This upright plate backs the mouth of a ball-herding student robot and carries a hinged wing at each end, indoors; 2,000 are needed a year. Measured from its centre, which is 42.5 mm above the floor, a bumper behind it takes No. 8-32 screws 44.45 mm to each side, at mid height and 12.7 mm below, and backs it out to 88.9 mm; each hinge is screwed on 133.35 mm out, at 12.7 and 25.4 mm above and below, and hooks a 2 mm spring leg into it 146 mm out, 12.7 mm above centre at one end and below at the other; a card is screwed on 31.75 and 82.55 mm out, 25.4 mm up. It bears 25 N straight back at its middle and up to 1.7 N m about the vertical from either hinge, both ways, and pupils must be able to refit things on a 12.7 mm grid of 4.6 mm square holes.

Every fixing falls on the 12.7 mm grid, so one flat plate with a full field of square holes serves them all. Twenty-four columns give 304.8 mm, and the last column at each end takes the spring's leg. Five rows give 63.5 mm, which covers the hinge screws and leaves 10.8 mm to the floor.

The hinges decide the steel. A column of five holes leaves 63.5 - 23 = 40.5 mm. At 1.5 mm thick the section modulus is 40.5 x 1.5² / 6 = 15.2 mm³, so 1.7 N m gives 112 MPa. S355 leaves room for the stress peaks at the holes' corners, which soft deep-drawing steel might not.

The plate is punched on a turret, where one square and one diamond tool make the whole pattern. The diamonds lie between the squares and notch the edges. It has no bends, and is brushed and zinc plated.

The model, in FreeCAD:

```python
"""Front plate."""

import FreeCAD as App
import Part
from FreeCAD import Vector

PITCH = 12.7
HALF = PITCH / 2
SQUARE, DIAMOND = 4.6, 2.8
FRONT_PLATE = (24, 5)
FRONT_T = 1.5


def punch(side, thickness, angle=0):
    """A square punch centred on the z axis, passing 1 mm beyond both faces of the sheet."""
    tool = Part.makeBox(side, side, thickness + 2, Vector(-side / 2, -side / 2, -1))
    tool.rotate(Vector(0, 0, 0), Vector(0, 0, 1), angle)
    return tool


def flat_plate(columns, rows, thickness):
    """The kit's plate from its corner: square holes, with diamonds between them that also notch the edges."""
    plate = Part.makeBox(columns * PITCH, rows * PITCH, thickness)
    square = punch(SQUARE, thickness)
    diamond = punch(DIAMOND, thickness, 45)
    holes = [
        square.translated(Vector(HALF + i * PITCH, HALF + j * PITCH, 0))
        for i in range(columns)
        for j in range(rows)
    ]
    holes += [
        diamond.translated(Vector(i * PITCH, j * PITCH, 0))
        for i in range(columns + 1)
        for j in range(rows + 1)
    ]
    return plate.cut(holes)


result = flat_plate(*FRONT_PLATE, thickness=FRONT_T)
Part.show(result)
```
